- The fixed friction face of a spring-closed holding brake in a motor.
- A friction ring, 41 mm inside and 51 mm outside, is pressed on its rear face with 208 N. It passes up to 1.7 N m to the plate.
- Three M4 socket-head screws (heads 7 mm) on a 60 mm circle at 30°, 150°, 270° hold it. Behind it, 8 mm spacers stand on the same places; their length sets the brake's air gap, so the plate must be flat.
- A splined hub, 30 mm in diameter, turns through its middle.
- In assembly a housing with a 70.5 mm opening passes over it.
- Dry, with some friction dust. 20,000 a year.

Steel gives the friction ring a hard, steady partner, and a flat ring with three holes is a natural blanking. Plain DC01 is enough: each screw takes only 1.7 / (3 x 0.03) = 19 N from the torque.

The outside diameter is 69.5 mm. It supports the screw heads fully, with 1.25 mm beyond them, and still passes the housing's opening with 0.5 mm all round. The 33 mm bore leaves 1.5 mm round the hub and lies well inside the friction ring, which rests on metal over its whole width.

Blanking leaves the sheet slightly bowed, and any bow would show up in the air gap. Both faces are therefore ground, to a thickness of 2.3 mm. The 4.3 mm screw holes need no closer fit, because friction under the heads holds the plate still.

The part in CadQuery (millimetres):

```python
"""Brake plate."""

import cadquery as cq

BRAKE_PCD = 60
BRAKE_HOLE = 4.3
BRAKE_SCREW_ANGLE = 30
PLATE_D, PLATE_T, PLATE_BORE = 69.5, 2.3, 33

plate = (
    cq.Workplane("XY")
    .circle(PLATE_D / 2)
    .circle(PLATE_BORE / 2)
    .extrude(PLATE_T)
    .faces(">Z")
    .workplane(origin=(0, 0, PLATE_T))
    .polarArray(BRAKE_PCD / 2, BRAKE_SCREW_ANGLE, 360, 3)
    .hole(BRAKE_HOLE)
)

result = plate
```
